Behind a motor's brake, a tachometer stator and a circuit board need a common support, concentric with the shaft. Datum: the ledge in the rear casting, z rearward.
- Casting: register bore 122 mm. Three M4 threads on a 104 mm circle at 15, 165 and 270° hold the part. Four more M4 screws pass it at 45° and every 90°.
- A cover's spigot comes down to z 4.5 at the register.
- Tachometer stator: 75.85 mm across, z 14 to 22; winding to radius 32, z 10 to 26. It is turned by hand for timing, then held by three clamps, M3 at radius 43, at 100, 220 and 340°. Their heels rest at z 20.
- Board: three M3 spacers from z 20, radius 42, at 10, 130 and 250°.
- A 3.8 mm cable runs past at radius 51, 70°, already with a plug on one end and a socket on the other.
- The brake's hub and its rivets turn inside radius 28 up to z 4.
- 3,000 a year.

A plate, a cup and six posts in one piece suit die casting in A380. The faces that locate are then turned, so stator and register share one axis.

The plate is 4 mm thick and stays below the cover's spigot. Its rim fits the 122 mm register with 0.1 mm of play.

The cup's seat is 76 mm across, so the stator turns by hand. The ledge is at z 14 and the cup ends at z 20, which leaves the stack 2 mm proud for the clamps to press on. Under the ledge the bore is 70 mm, clear of winding and brake hub.

All six posts end at z 20 with the cup, and one facing cut finishes the lot. The clamp posts are thicker, 9 mm against 7, because the clamps' heels bear on them beside the screws. The M3 threads are 8 mm deep.

At 70° the rim has an open notch, 12 mm wide. A closed hole would have to pass a plug; with the notch, the carrier goes on and off with the cable in place.

CAD program (build123d, mm):

```python
"""Tacho carrier."""

from math import copysign, cos, radians, sin, tan
from build123d import *

def polar(radius, angle):
    return radius * cos(radians(angle)), radius * sin(radians(angle))


def spaced(count, first=0):
    return [first + 360 * k / count for k in range(count)]


def circle_of(diameter, angles):
    return [polar(diameter / 2, angle) for angle in angles]


STOCK = 0.5  # on cast faces that are machined
GATE_STOCK = 0.8  # on the face at the parting line, where the gate enters
DRAFT, CORE_DRAFT = 1.5, 3
LEAD = 0.5  # lead-in chamfers
PLAY = 0.1  # of a spigot in its register, on the diameter
PITCH = {2.5: 0.45, 3: 0.5, 4: 0.7, 5: 0.8, 6: 1, 8: 1.25, 16: 1}
TAP_DRILL = {2.5: 2.05, 3: 2.5, 4: 3.3, 5: 4.2, 6: 5, 8: 6.8, 16: 15}
CLEARANCE = {2.5: 2.9, 3: 3.4, 4: 4.5, 6: 6.6, 10: 11}
DRILL_POINT, DRILL_PAST = 140, 2  # degrees; pitches past a blind thread
SOCKET_PAD_ANGLE = 70
SHIELD_BORE_R = 61
WINDOW_D = 12
BOSS_CIRCLE = 104
DRUM_SCREW_ANGLES, CARRIER_SCREW_ANGLES = spaced(4, 45), [15, 165, 270]
DRUM_SCREWS, CARRIER_SCREWS = circle_of(BOSS_CIRCLE, DRUM_SCREW_ANGLES), circle_of(BOSS_CIRCLE, CARRIER_SCREW_ANGLES)
CARRIER_T, CARRIER_L, CARRIER_LEDGE, CARRIER_BORE_R = 4, 20, 14, 35
POST_CIRCLE, POST_D, CLAMP_CIRCLE, CLAMP_POST_D, POST_THREAD_L, FEEDBACK_R = 84, 7, 86, 9, 8, 51
CLAMP_ANGLES, SPACER_ANGLES = spaced(3, SOCKET_PAD_ANGLE + 30), spaced(3, SOCKET_PAD_ANGLE + 60)
CLAMPS, SPACERS = circle_of(CLAMP_CIRCLE, CLAMP_ANGLES), circle_of(POST_CIRCLE, SPACER_ANGLES)
TACHO_R = 38


def seat(r, mouth, floor, inner_r, lead=(LEAD, LEAD)):
    """A bore with its lead-in (wider by, long), and the shoulder in to inner_r."""
    return [(r + lead[0], mouth), (r, mouth + copysign(lead[1], floor - mouth)), (r, floor), (inner_r, floor)]


CARRIER_R = SHIELD_BORE_R - PLAY / 2
CARRIER_RIM = [(CARRIER_R - LEAD, 0), (CARRIER_R, LEAD), (CARRIER_R, CARRIER_T + 1), (CARRIER_R + 2, CARRIER_T + 1)]
CARRIER_SEAT = seat(TACHO_R, CARRIER_L, CARRIER_LEDGE, CARRIER_BORE_R - 1)


def rounded(corners, plane=Plane.XY):
    """A polygon; a third number rounds that corner."""
    with BuildSketch(plane) as sketch:
        with BuildLine():
            Polyline(*[corner[:2] for corner in corners], close=True)
        make_face()
        for x, y, radius in (corner for corner in corners if len(corner) == 3):
            fillet(sketch.vertices().sort_by_distance((x, y, 0))[0], radius)
    return sketch.sketch


def turned(corners, mode=Mode.ADD):
    revolve(rounded(corners, Plane.XZ), Axis.Z, mode=mode)


def turn_outside(contour):
    """Faces the free end and takes off what lies outside the contour."""
    tip, (rim_r, root) = contour[0][1], contour[-1]
    beyond = tip + (2 if tip > root else -2)
    turned([(0, tip), *contour, (rim_r, beyond), (0, beyond)], Mode.SUBTRACT)


def turn_inside(contour):
    turned([(0, contour[0][1]), *contour, (0, contour[-1][1])], Mode.SUBTRACT)


def level(z):
    return Plane.XY.offset(z)


def on_face(plane, spots, under=False):
    """Places on a plane, looking up from it or down."""
    return [plane.location * Location((x, y, 0), (180 * under, 0, 0)) for x, y in spots]


def drilled(places, diameter, depth):
    with Locations(*places):
        Cylinder(diameter / 2, depth, align=(Align.CENTER, Align.CENTER, Align.MAX), mode=Mode.SUBTRACT)


def point_length(diameter):
    return diameter / 2 / tan(radians(DRILL_POINT / 2))


def tapped(places, size, depth):
    """Blind threads, with the tap drill's hole beyond them."""
    core_r, floor = TAP_DRILL[size] / 2, depth + DRILL_PAST * PITCH[size]
    with BuildPart(mode=Mode.PRIVATE) as hole:
        turned([(0, 0), (size / 2, 0), (size / 2, -depth), (core_r, -depth), (core_r, -floor), (0, -floor - point_length(2 * core_r))])
    with Locations(*places):
        add(hole.part, mode=Mode.SUBTRACT)


def cones(spots, diameter, tip, root, draft=CORE_DRAFT, mode=Mode.ADD):
    """Round bosses or core pins, which widen from tip to root."""
    radii = (diameter / 2, diameter / 2 + abs(root - tip) * tan(radians(draft)))
    with Locations(*[(x, y, (tip + root) / 2) for x, y in spots]):
        Cone(*(radii if root > tip else radii[::-1]), abs(root - tip), mode=mode)


def notch(r, angle, width):
    """A round-ended slot from r outward."""
    with BuildSketch() as slot:
        SlotCenterPoint(polar(r + width, angle), polar(r, angle), width)
    return slot.sketch


def carrier_casting():
    top, ledge = CARRIER_L + STOCK, CARRIER_LEDGE + STOCK
    with BuildPart() as casting:
        turned([(SHIELD_BORE_R + 0.7, -GATE_STOCK), (SHIELD_BORE_R + STOCK, CARRIER_T), (TACHO_R + 3.5, CARRIER_T, 1.5), (TACHO_R + 3, top), (TACHO_R - 0.3, top),
                (TACHO_R - 0.7, ledge), (CARRIER_BORE_R, ledge), (CARRIER_BORE_R + 1.5, -GATE_STOCK)])
        cones(SPACERS, POST_D, top, CARRIER_T - 1, DRAFT)
        cones(CLAMPS, CLAMP_POST_D, top, CARRIER_T - 1, DRAFT)
        # An open notch: the carrier goes on and off with the feedback lead in place
        extrude(level(CARRIER_T) * notch(FEEDBACK_R, SOCKET_PAD_ANGLE, WINDOW_D), -CARRIER_T - GATE_STOCK, taper=5, mode=Mode.SUBTRACT)
    return casting.part


with BuildPart() as carrier:
    add(carrier_casting())
    turn_outside(CARRIER_RIM)
    split(bisect_by=level(CARRIER_L), keep=Keep.BOTTOM)
    turn_inside(CARRIER_SEAT)
    drilled(on_face(level(CARRIER_T), DRUM_SCREWS + CARRIER_SCREWS), CLEARANCE[4], CARRIER_T)
    tapped(on_face(level(CARRIER_L), CLAMPS + SPACERS), 3, POST_THREAD_L)

result = carrier.part
```
